A welded box bracket holds a laser cutting head in front of a robot's tool flange. This piece is its side wall; the same part is used left and right.

Positions ahead of the flange face and above its axis, in mm:
- Back plate, 6 thick: from 64 ahead, −36 to 42 high.
- Front plate, 6 thick: up to 180 ahead, −172 to 42 high; it carries a head of about 2 kg.
- Roof plate: lies on top at 42, from 64 to 180 ahead, and carries a hose post.
- Back and front plates are 72 wide; the bracket is 80 wide over all.
- A sensor amplifier is held on one side by two M4 screws, at (108, −62) and (140, −90).
- Two leads cross the bracket: one 4 mm thick near (130, −30), one 3 mm thick near (142, −27).
- Fast moves, spray and dust. 800 a year.

The widths settle the thickness: (80 − 72) / 2 = 4 mm a side. That also gives the M4 threads nearly six turns.

The front plate reaches 136 mm lower than the back one. The cheek follows both and joins them with a slanting edge, so it braces the long front plate against swinging without a full rectangle of steel. Its straight edges meet the three plates for corner welds.

A window of 64 × 56 mm, with 9 mm corners, lets the leads through. It leaves 26 mm of steel to the back, front and top edges.

Mild steel S235 welds easily and is cut by laser in one pass, with no bends. Both cheeks get the M4 threads, so that there are no left and right parts. Zinc plating follows once the bracket is welded, so that it covers the seams too.

The model, in build123d:

```python
"""Bracket cheek."""

import math
from typing import NamedTuple
from build123d import *

FLIP = Rot(180, 0, 0)
RIGHT = Rot(90, 0, 0)
LEAD = 0.5  # lead-in chamfer
ORING_RAMP = 30
BONDED_SEALS = {4: (4.1, 7.2, 1), 6: (6.7, 11, 1), 8: (8.7, 14, 1), 10: (10.7, 16, 1.5)}
PITCH = {3: 0.5, 4: 0.7, 5: 0.8, 6: 1, 8: 1.25, 10: 1.5, 12: 1.75, 16: 2, 20: 2.5}
CLEARANCE = {3: 3.4, 4: 4.5, 5: 5.5, 6: 6.6, 8: 9, 10: 11, 12: 13.5, 16: 17.5, 20: 24}
COUNTERBORE = {4: 8.5, 5: 9.5, 6: 11, 8: 14.5, 10: 18, 12: 20, 16: 26, 20: 42}


class Cut(NamedTuple):
    """A machined feature. Its mouth lies at `at`, whose z points out of the metal.

    drill, tap, ream: holes. spot: a flat-bottomed counterbore. round: a milled circle. seat: a bore that fits, with a lead-in. lead: the lead-in alone.
    ramp: the longer lead-in for an O-ring.
    flat: a milled rectangle `size` with corners of diameter d. rim: a band d wide inside the outline `size`. core: the hole that is cast there.
    back: the far face of a flange, cut by a disc outside the circle d, or inside the rectangle `size`; its z points into the flange.
    """

    kind: str
    at: Location
    d: float
    depth: float
    core: float = 0
    size: tuple = ()
    point: float = 140


class Bolts(NamedTuple):
    """A set of cap screws. The spots lie on the tapped face, with z toward the heads. Sealed ones have a bonded seal."""

    m: int
    length: int
    grip: float
    spots: list
    sunk: float = 0
    sealed: bool = False

    def on(self, place):
        return self._replace(spots=[place * spot for spot in self.spots])

    @property
    def washer(self):
        return BONDED_SEALS[self.m][2] if self.sealed else 0

    @property
    def heads(self):
        return [spot * Pos(0, 0, self.grip) for spot in self.spots]

    @property
    def taps(self):
        return [Cut("tap", spot, self.m, self.length - self.grip - self.washer + 2.2 * PITCH[self.m]) for spot in self.spots]

    @property
    def sinks(self):
        return [Cut("spot", head * Pos(0, 0, self.sunk), COUNTERBORE[self.m], self.sunk) for head in self.heads if self.sunk]

    @property
    def holes(self):
        return self.sinks + [Cut("drill", head, CLEARANCE[self.m], self.grip + 0.5) for head in self.heads]

    @property
    def holes_from_joint(self):
        return self.sinks + [Cut("drill", spot * FLIP, CLEARANCE[self.m], self.grip + 0.5) for spot in self.spots]


class Plate(NamedTuple):
    """A flat piece on z = 0. Corners are (x, y) or (x, y, radius)."""

    outline: list
    t: float
    cuts: list = []
    windows: list = []


def oblong(w, h, r=0, x=0, y=0):
    return [(x - w / 2, y - h / 2, r), (x + w / 2, y - h / 2, r), (x + w / 2, y + h / 2, r), (x - w / 2, y + h / 2, r)]


def inset(outline, by):
    """An anticlockwise outline with its sides moved inward."""
    moved = []
    for before, here, after in zip(outline[-1:] + outline[:-1], outline, outline[1:] + outline[:1]):
        a, b = ((Vector(*q[:2]) - Vector(*p[:2])).normalized().rotate(Axis.Z, 90) for p, q in ((before, here), (here, after)))
        corner = Vector(*here[:2]) + (a + b) * (by / (1 + a.dot(b)))
        moved.append((corner.X, corner.Y, *(max(r - by, 5) for r in here[2:])))
    return moved


BRACKET_X = (64, 180)
BRACKET_TOP = 42
BRACKET_LOW = -172
CHEEK_T = 4
AMPLIFIER_AT, AMPLIFIER_BOLTS = Pos(124, -76, CHEEK_T), Bolts(4, 10, 6, [Pos(-16, 14), Pos(16, -14)], 20)
CHEEK = Plate([(BRACKET_X[0], BRACKET_TOP), (BRACKET_X[0], -40, 6), (158, BRACKET_LOW, 4), (BRACKET_X[1], BRACKET_LOW),
               (BRACKET_X[1], BRACKET_TOP)], CHEEK_T, AMPLIFIER_BOLTS.on(AMPLIFIER_AT).taps, [oblong(64, 56, 9, 122, -12)])


def outline_face(corners, at=Location()):
    """A face inside straight sides and rounded corners."""
    runs = []
    for before, here, after in zip(corners[-1:] + corners[:-1], corners, corners[1:] + corners[:1]):
        p, r = Vector(*here[:2]), here[2] if len(here) > 2 else 0
        a, b = (Vector(*before[:2]) - p).normalized(), (Vector(*after[:2]) - p).normalized()
        half = math.radians(a.get_angle(b)) / 2
        runs.append([p + a * (r / math.tan(half)), p + (a + b).normalized() * (r / math.sin(half) - r),
                     p + b * (r / math.tan(half))] if r else [p])
    sides = []
    for run, following in zip(runs, runs[1:] + runs[:1]):
        if len(run) == 3:
            sides.append(Edge.make_three_point_arc(*run))
        if (following[0] - run[-1]).length > 1e-6:
            sides.append(Edge.make_line(run[-1], following[0]))
    return at * Face(Wire(sides))


def prism(corners, z0, z1, at=Location()):
    return at * Solid.extrude(outline_face(corners, Pos(0, 0, z0)), (0, 0, z1 - z0))


def rod(d, z0, z1, at=Location()):
    return at * Solid.make_cylinder(d / 2, z1 - z0, Plane((0, 0, z0)))


def spun(corners, at=Location()):
    """An outline in radius and z, revolved about z."""
    return at * Solid.revolve(outline_face(corners, RIGHT), 360, Axis.Z)


def tap_drill(m):
    return round(m - PITCH[m] + 0.001, 1)


def drilled(cut):
    """Diameter and depth of the drill that goes first."""
    if cut.kind == "tap":
        return tap_drill(cut.d), cut.depth + 1.6 * PITCH[cut.d]
    return (cut.d - 0.3, cut.depth + 1) if cut.kind == "ream" else (cut.d, cut.depth)


def cutter(cut):
    """The metal that a Cut takes away."""
    r, depth = cut.d / 2, cut.depth
    if cut.kind == "back" and not cut.size:
        return rod(2 * cut.d, -depth, 0, cut.at) - rod(cut.d, -depth, 0, cut.at)
    if cut.kind in ("flat", "back"):
        return prism(oblong(*cut.size, r), -depth, 0, cut.at)
    if cut.kind == "rim":
        return prism(cut.size, -depth, 0, cut.at) - prism(inset(cut.size, cut.d), -depth, 0, cut.at)
    if cut.kind in ("lead", "ramp"):
        flare = depth * math.tan(math.radians(ORING_RAMP)) if cut.kind == "ramp" else depth
        return spun([(0, 0), (r + flare, 0), (r, -depth), (0, -depth)], cut.at)
    if cut.kind == "seat":
        return spun([(0, 0), (r + LEAD, 0), (r, -LEAD), (r, -depth), (0, -depth)], cut.at)
    if cut.kind in ("round", "spot"):
        return rod(cut.d, -depth, 0, cut.at)
    d, deep = drilled(cut)
    pilot = [(d / 2, -depth), (d / 2, -deep)] if deep > depth else []
    return spun([(0, 0), (r, 0), (r, -depth), *pilot, (0, -deep - d / 2 / math.tan(math.radians(cut.point / 2)))], cut.at)


def machine(cuts):
    """Takes the cuts out of the part that is being built."""
    for kinds in (("round", "flat", "rim", "back"), ("seat",), ("spot", "lead", "ramp"), ("drill", "tap", "ream")):
        if tools := [cutter(cut) for cut in cuts if cut.kind in kinds]:
            add(tools, mode=Mode.SUBTRACT)


piece = CHEEK

with BuildPart() as part:
    with BuildSketch():
        add(outline_face(piece.outline))
        for window in piece.windows:
            add(outline_face(window), mode=Mode.SUBTRACT)
    extrude(amount=piece.t, dir=(0, 0, 1))
    machine(piece.cuts)

result = part.part
```
